Close the service opening on top of a ceiling-hung robot's cast aluminium body. The opening is 300 mm across, in a flat machined land 350 mm across, with eight M5 threads on a 334 mm circle, the first at 22.5° from the x axis. A foam ring, 301 to 319 mm across and 3 mm thick, lies in a rebate 2 mm deep inside the screws. The cell's frame is 13 mm above the land, and screw heads must fit under it too. The cell is sprayed down, the inside needs IP55, and the closure must be earthed through its seat. Fitters lift it off by hand, from above, where the frame is open or the robot has been taken down. We need 200 a year.

A flat disc does this, so I cut it by laser from 5052 sheet: no tooling, and the eight 5.5 mm holes come in the same cut. It is 350 mm across, flush with the land.

The thickness has to keep the foam squeezed between screws, which are 128 mm apart. If the foam pushes back with 0.1 MPa, that is 0.9 N/mm on a rim 25 mm wide, and at 4 mm thick the rim bows by less than 0.1 mm, against 1 mm of squeeze. With 5 mm screw heads the stack is 9 mm high, inside the 13.

Both outer edges get a 0.4 mm chamfer for the fitters' hands. The disc is powder coated, but its seat is masked, so bare metal meets the land and earths it.

The part in build123d (millimetres):

```python
"""Lid."""

import math
from build123d import *

CLEAR = {3: 3.4, 4: 4.5, 5: 5.5, 6: 6.6, 8: 9, 10: 11, 12: 13.5}
EDGE_BREAK = 0.4
HATCH_LAND = 350
HATCH_PCD = 334
HATCH_SCREWS = 8
LID_T = 4


def polar(r, angle):
    return (r * math.cos(math.radians(angle)), r * math.sin(math.radians(angle)))


def ring_of(diameter, count, start=0):
    return [polar(diameter / 2, start + 360 * k / count) for k in range(count)]


HATCH_HOLES = ring_of(HATCH_PCD, HATCH_SCREWS, 22.5)

with BuildPart() as lid:
    with BuildSketch():
        Circle(HATCH_LAND / 2)
        with Locations(*HATCH_HOLES):
            Circle(CLEAR[5] / 2, mode=Mode.SUBTRACT)
    extrude(amount=LID_T)
    chamfer(lid.edges().filter_by(GeomType.CIRCLE).sort_by(SortBy.RADIUS)[-2:], EDGE_BREAK)

result = lid.part
```
